Four posts hold the top deck of a walking-assistant robot above its electronics shelf and pass the user's lean down to the frame. With the shelf's top face as datum, an M6 stud stands up 13 mm from it, the deck's underside lies at 84 mm with a 9 mm hole for an M8 screw, and the plastic shell has a tab 4 mm thick with a 14 mm hole, whose underside must rest at 79.5 mm without being squeezed. Count on 380 N down or 130 N up for the worst post, and on 80 posts a year; they go on before the shell and the deck.

The post is a column with a thread at each end, so it is turned from 16 mm bar. I choose 6061-T6 for its weight. The smallest area is the neck's end round the deck's 9 mm hole, about 49 mm2, and 380 N on it gives under 8 MPa. The M8 screw presses far harder there: at the 25 N m usual for its size, with torque = 0.2 x force x diameter, it clamps with 15.6 kN, which is about 316 MPa and over the alloy's yield of some 275 MPa. So the deck screws are tightened to 10 N m only. That gives 6.3 kN and about 126 MPa, and still holds the deck down well against 130 N up.

The neck is 13 mm across and 4.5 mm high. The shell's tab drops over it and rests on the shoulder, with 0.5 mm left under the deck. So the deck clamps metal to metal, and the nylon only hangs in the gap.

Below, an M6 thread 15 mm deep takes the whole 13 mm of stud. Above, the M8 thread is 18 mm deep. Since the post is screwed down onto the stud, two flats 14 mm apart take an open spanner. They run from 46 to 60 mm up.

The model, in CadQuery:

```python
"""Deck post."""

import cadquery as cq

PITCH = {3: 0.5, 4: 0.7, 5: 0.8, 6: 1, 8: 1.25}
TAP_DRILL = {3: 2.5, 4: 3.3, 5: 4.2, 6: 5, 8: 6.8}
RUN_OUT = 4  # pitches of tap drill under a blind thread
LEAD_IN = 0.5
WHEEL_D = 127
AXLE_Z = WHEEL_D / 2
BRACKET_TOP = 22.5
CHASSIS_T = 6
CHASSIS_Z = AXLE_Z + BRACKET_TOP
CHASSIS_TOP = CHASSIS_Z + CHASSIS_T
POST_L = 76
POST_THREAD = 15
LOWER_T = 6
UPPER_T = 4
LOWER_Z = CHASSIS_TOP + POST_L
LOWER_TOP = LOWER_Z + LOWER_T
UPPER_Z = LOWER_TOP + POST_L
UPPER_TOP = UPPER_Z + UPPER_T
DECK_T = 6
DECK_TOP = 344
DECK_Z = DECK_TOP - DECK_T
DECK_POST_D, DECK_POST_L, DECK_POST_THREAD = 16, DECK_Z - UPPER_TOP, 18
NECK_D, NECK_L = 13, 4.5
POST_FLATS, POST_FLATS_L, POST_FLATS_Z = 14, 14, 60


def half_section(*points):
    """The half section of a round piece about Z, from (diameter, z) corners."""
    return cq.Workplane("XZ").polyline([(d / 2, z) for d, z in points]).close()


def drill_depth(size, thread):
    return thread + RUN_OUT * PITCH[size]


def blind_thread(size, thread):
    """Arguments of the hole for a blind thread of that length."""
    return TAP_DRILL[size], size, thread, drill_depth(size, thread)


c, shoulder = LEAD_IN, DECK_POST_L - NECK_L
flats = (
    cq.Workplane("XY", origin=(0, 0, POST_FLATS_Z - POST_FLATS_L))
    .pushPoints([(0, j * (POST_FLATS + DECK_POST_D) / 2) for j in (-1, 1)])
    .box(DECK_POST_D, DECK_POST_D, POST_FLATS_L, centered=(True, True, False))
)
post = (
    half_section((0, 0), (DECK_POST_D - 2 * c, 0), (DECK_POST_D, c), (DECK_POST_D, shoulder), (NECK_D, shoulder),
                 (NECK_D, DECK_POST_L - c), (NECK_D - 2 * c, DECK_POST_L), (0, DECK_POST_L))
    .revolve(360, (0, 0, 0), (0, 1, 0))
    .cut(flats)
    .faces("<Z").workplane()
    .cboreHole(*blind_thread(6, POST_THREAD))
    .faces(">Z").workplane()
    .cboreHole(*blind_thread(8, DECK_POST_THREAD))
)

result = post
```
